A retractable landing-gear leg swings on two pins, one in each side wall of its bay. This part carries one of those pins.

- Datum: the pin's axis, with x along the retracted leg and y up.
- The pin is 35 mm and turns in a lined bush, 39 mm outside and 16 mm long, with a 47 × 2 mm flange toward the leg. For service the pin is drawn out through the wall.
- The bay wall is 3 mm aluminium. It has clearance holes for M10 at x ±50 and y −25 and +75, and screws enter from its far side.
- A cross tie ends against the part at x −15, y +78. Its M10 screw comes through the wall.
- Between wall and leg there is 22.5 mm, flange included.
- A hard landing puts 23 kN on the pin, mostly upward.
- 72 a year serve all three legs of each aircraft.

The wall is too thin to hold a bush, so a thick plate spreads the pin's 23 kN over four screws, about 5.8 kN each.

The plate is 20 mm 7075-T6. With the bush's 2 mm flange it fills 22 of the 22.5 mm and leaves 0.5 mm of play for the leg. The bush bears on 14 mm of the bore: 23,000 / (39 × 14) = 42 MPa.

The outline is cut by water jet, 132 mm square with 16 mm corners round the screws. A laser would leave fine cracks in the edges of 7075. The screw holes are tapped M10 in the plate, so nothing has to be held inside the bay. The tie's screw passes an 11 mm clearance hole.

Two 40 mm holes above the bore save weight and leave almost 9 mm of metal beside it. The bush's seat needs accuracy, so it is bored after cutting. It runs right through, which lets the pin be drawn. The thickness needs accuracy too: rolled plate can be about half a millimetre off, which is all of the leg's play, so the plate is milled to 20 ±0.1 mm from thicker stock. Anodising protects the plate.

The part in CadQuery (millimetres):

```python
"""Trunnion block."""

import cadquery as cq

CLEAR = {3: 3.4, 4: 4.5, 5: 5.5, 6: 6.6, 8: 9, 10: 11, 12: 13.5, 16: 17.5}  # ISO 273 clearance holes
GEAR_PLATE = 20
BLOCK_BOLTS = [(x, y) for x in (-50, 50) for y in (-25, 75)]
CHEEK_TIE = (-15, 78)
TRUNNION_BUSH = 39

result = (
    cq.Workplane("XY", origin=(0, 25, 0))
    .box(100 + 2 * 16, 100 + 2 * 16, GEAR_PLATE)
    .edges("|Z")
    .fillet(16)
    .faces(">Z")
    .workplane(origin=(0, 0, 0))
    .pushPoints([(0, 0)])
    .hole(TRUNNION_BUSH)
    .pushPoints([CHEEK_TIE])
    .hole(CLEAR[10])
    .pushPoints(BLOCK_BOLTS)
    .hole(10)
    .pushPoints([(36, 32), (-36, 32)])
    .hole(40)
)
```
